- A cross bar at the rear of a driverless sprayer. It ties two side plates, carries a warning beacon at each end, and holds up two valve panels.
- Datum: the robot's middle plane.
- It rests on the top edges of the side plates, whose outer faces are at ±305 mm.
- Beacons stand on top at ±710 mm, each screwed into an M16 x 1 socket, 26 mm across, that is welded on over its lead's hole. Side plates and panels are welded to the bar too. A lead of 5 mm, with its grommet, must pass straight down from each beacon.
- Each panel hangs from the bar between 305 and 830 mm, and weighs 10 kg with its valves.
- People will hold on to the ends: reckon 500 N downward.
- It must end within 1,000 mm of the middle plane.
- Rain and spray; one per robot, 60 a year.

The ends overhang the side plates, so the hand's 500 N is the load that counts. With the bar ending at 930 mm, it has a lever of 625 mm and makes 312 Nm. The panel adds about 25 Nm.

A 50 × 50 × 3 mm box section with rounded corners has a modulus of 7,790 mm³, so it sees 43 MPa, and its end dips about 2 mm under the hand. S235 is ample. A flat bar would twist under panels that hang behind it; a closed section does not, and it gives flat faces for beacons and panels.

At 60 a year it is sawn to 1,860 mm and drilled in a jig. The only holes are 14 mm, at ±710 mm, through top and bottom walls, so each beacon's lead drops straight through with room for a grommet where it leaves.

The model, in FreeCAD:

```python
"""Lamp bar, along z with y up; z = 0 is the robot's middle plane."""

import FreeCAD as App
import Part
from FreeCAD import Vector

LEAD_D = 14
BAR = (50, 50, 3)
LAMP_BAR_L = 1860
BEACON_Y = 710


def rounded_bar(width, height, radius, length):
    bar = Part.makeBox(width, height, length, Vector(-width / 2, -height / 2, -length / 2))
    corners = [e for e in bar.Edges if e.BoundBox.ZLength > length / 2]
    return bar.makeFillet(radius, corners)


def box_section(size, length):
    width, height, wall = size
    outer = rounded_bar(width, height, 2 * wall, length)
    inner = rounded_bar(width - 2 * wall, height - 2 * wall, wall, length)
    return outer.cut(inner)


def make_lamp_bar():
    bar = box_section(BAR, LAMP_BAR_L)
    height = BAR[1]
    for s in (-1, 1):
        start = Vector(0, -height, s * BEACON_Y)
        bar = bar.cut(Part.makeCylinder(LEAD_D / 2, 2 * height, start, Vector(0, 1, 0)))
    return bar


result = make_lamp_bar()
Part.show(result)
```
